- Backs up a locating block on a steel pallet, so that a sideways shove doesn't rest on that block's screws alone.
- The locating block is a flat steel piece, 100 mm wide and 19 mm thick, held to the pallet by four M8 screws, the inner two 17 mm from its inner end. Datum: its inner left corner. Its left side and its inner end must both be supported.
- The pallet under both is 15.9 mm steel plate and can be tapped.
- To the left, a bracket's foot begins 37 mm from the datum.
- Load: up to 1.8 kN, toward the left or inward, if the robot drives off while a station pin is still engaged. The pin enters the block 166 mm outward of the datum, midway across its width.
- The locating block is set first, to a gauge, and may sit half a millimetre off.
- Indoors. 300 a year.

Two sides at right angles ask for an angle piece. I cut it by laser from 19.05 mm S235, as thick as the block it supports, and tumble it.

Its legs are 22 mm wide and reach 82 mm along the block's side and 92 mm along its end. The side leg leaves 15 mm to the bracket's foot. Long cut faces never touch evenly, so each is relieved by 4 mm in the middle and bears on a land at either end. A shove to the left comes in at the pin, beyond the side leg's tip, so the block pivots on the land there, which is 18 mm long and centred 71 mm from the datum. If the block's inner two screws alone hold it back, that land takes 1,800 x (166 - 17) / (71 - 17) = 4,970 N. It presses with 4,970 / (18 x 19) = 14.5 MPa, far below the steel's yield of 225 MPa.

Three M8 screws, one near each tip and one by the corner, hold it to the pallet. Their holes let the fitter push the angle hard against the block before tightening. The usual 9 mm would give only 0.5 mm of play each way; the block's setting can use up all of it, which leaves none for errors in the cut edges and the tapped holes. So they are 10 mm, for 1 mm of play, with 16 mm washers under the heads. A 6.2 mm hole lies near the corner. All four holes are drilled, as they are too narrow for the laser to cut well in plate this thick.

The part in FreeCAD (millimetres):

```python
"""Key block. An angle that bears on two sides of the locating block, relieved between its lands."""

import FreeCAD as App
import Part
from FreeCAD import Vector

T19 = 19.05
KEY_HOLE = 10  # wide for M8, as the locating block may sit 0.5 off; washers go under the heads
KEY_BLOCK, KEY_RELIEF, KEY_SCREWS = (92, 82, 22), 4, [(-12, -68), (-12, 12), (80, 12)]  # about the locating block's inner corner


def slab(corners, thickness):
    """A slab through corners (x, y) or (x, y, radius)."""
    points = [Vector(c[0], c[1], 0) for c in corners]
    solid = Part.Face(Part.makePolygon(points + points[:1])).extrude(Vector(0, 0, thickness))
    for x, y, r in (c for c in corners if len(c) == 3):
        middle = Vector(x, y, thickness / 2)
        solid = solid.makeFillet(r, [e for e in solid.Edges if e.CenterOfMass.distanceToPoint(middle) < 0.001])
    return solid


def window(w, h, thickness, r, x, y):
    corners = [(x - w / 2, y - h / 2, r), (x + w / 2, y - h / 2, r), (x + w / 2, y + h / 2, r), (x - w / 2, y + h / 2, r)]
    return slab(corners, thickness)


def drilled(points, d, thickness):
    return [Part.makeCylinder(d / 2, thickness, Vector(x, y, 0)) for x, y in points]


across, along, leg = KEY_BLOCK
p = slab([(0, 0), (0, -along, 2), (-leg, -along, 2), (-leg, leg, 2), (across, leg, 2), (across, 0, 2)], T19)
p = p.cut(window(2 * KEY_RELIEF, 56, T19, 2, 0, -34))
p = p.cut(window(44, 2 * KEY_RELIEF, T19, 2, 50, 0))
for hole in drilled(KEY_SCREWS, KEY_HOLE, T19) + drilled([(KEY_SCREWS[0][0], -12)], 6.2, T19):
    p = p.cut(hole)

result = p
Part.show(result)
```
